We need a cover for the spinning cutter of a handheld wire stripper. The user must watch the wire through it, and enamel dust must get out beside the blades.

Measure x rearward from the tool's tip. At the rear the cover screws on a split plastic nose, M34 x 2 external, x 51 to 61.5, and holds its halves together; the housing's face is at x 63. At the front a cap screws on over it: M24 x 1 internal in the cap, x 1.6 to 5, cap 27 across.

The cutter turns at a rated 10,000 rpm. It sweeps 17.5 mm across from x 5 to 25, 20.8 mm to x 34, then widens to 23.5 mm at x 50. The blades lie between x 5.5 and 12.5. A 12 mm finger should not reach them. It comes off by hand for cleaning. Yearly need: 5,000.

The user has to see through it and it must survive knocks, so it is clear polycarbonate, injection moulded in polished steel. An unscrewing core forms the bore, two slides the front thread.

The walls are about 2 mm, and about 1 mm under the front thread. The outside follows the cutter: 27 mm across at the tip, 29 mm at the waist, then a cone out to a 39 mm collar round the nose. The bore clears the moving parts by more than 1.6 mm and widens toward the rear, so the core can leave.

A window cut across one side, about 10 mm long and centred at x 11, stands over the blades and lets the dust fall out. Its floor is 7 mm from the axis and its corners are rounded 1.5 mm.

The window is also the weak spot. Undivided, it would be 9.8 mm long at the outside, and a fingertip pushed into it could reach the blades, which turn only about 5 mm below its rim. So a bar 2 mm wide stands across the middle of the window, at x 11, curved and as thick as the wall. The two slots beside it are 3.9 mm wide, too narrow for a fingertip to reach the blades, and still let the dust out: ISO 13857 asks for a distance of 2 mm behind a slot of up to 4 mm, and here it is about 5 mm. The bar widens a little toward the axis, so that the mould can leave the slots.

The model, in build123d:

```python
"""Guard."""

from build123d import *

FACE_R = 20
FACE_X = 63
NOSE_D = 34
CAP_L = 5
CAP_WALL = 1.6
CAP_THREAD = 24
GUARD_TIP_R, GUARD_WAIST, GUARD_COLLAR, GUARD_WALL = 13.5, (32.5, 14.5), (47.5, 19.2), 2
WINDOW_X = 11
WINDOW_SLOT, WINDOW_BAR = 3.9, 2  # at the outside; a slot of under 4 keeps a fingertip from the blades
WINDOW_FLOOR = 7


def turned(*points):
    """A round body about x, from its outline (x, r)."""
    with BuildPart() as body:
        with BuildSketch():
            Polygon(*points, align=None)
        revolve(axis=Axis.X)
    return body.part


def guard_bore():
    """The inside of the guard, as (x, r)."""
    (waist_x, waist_r), (collar_x, _) = GUARD_WAIST, GUARD_COLLAR
    tip = CAP_THREAD / 2 - CAP_WALL
    return [(CAP_WALL, tip - 0.1), (CAP_L + 0.5, tip), (CAP_L + 2, GUARD_TIP_R - GUARD_WALL + 0.1), (waist_x + 0.3, waist_r - GUARD_WALL), (collar_x + 0.3, NOSE_D / 2), (FACE_X, NOSE_D / 2)]


def guard_window():
    """The two slots through which the dust falls out, with a bar left between them."""
    with BuildPart() as notch:
        with BuildSketch(Plane.XZ.offset(-FACE_R)) as side:
            with Locations((WINDOW_X, WINDOW_FLOOR)), GridLocations(WINDOW_SLOT + WINDOW_BAR, 0, 2, 1):
                Trapezoid(WINDOW_SLOT + 0.9, 20, 88, rotation=180, align=(Align.CENTER, Align.MAX))
            fillet(side.vertices().group_by(Axis.Y)[0], 1.5)
        extrude(amount=2 * FACE_R)
    return notch.part


with BuildPart() as guard:
    add(turned(*guard_bore(), (FACE_X, GUARD_COLLAR[1] + 0.3), GUARD_COLLAR, GUARD_WAIST, (CAP_L + 0.1, GUARD_TIP_R), (CAP_L + 0.1, CAP_THREAD / 2), (CAP_WALL, CAP_THREAD / 2)))
    add(guard_window(), mode=Mode.SUBTRACT)

result = guard.part
```
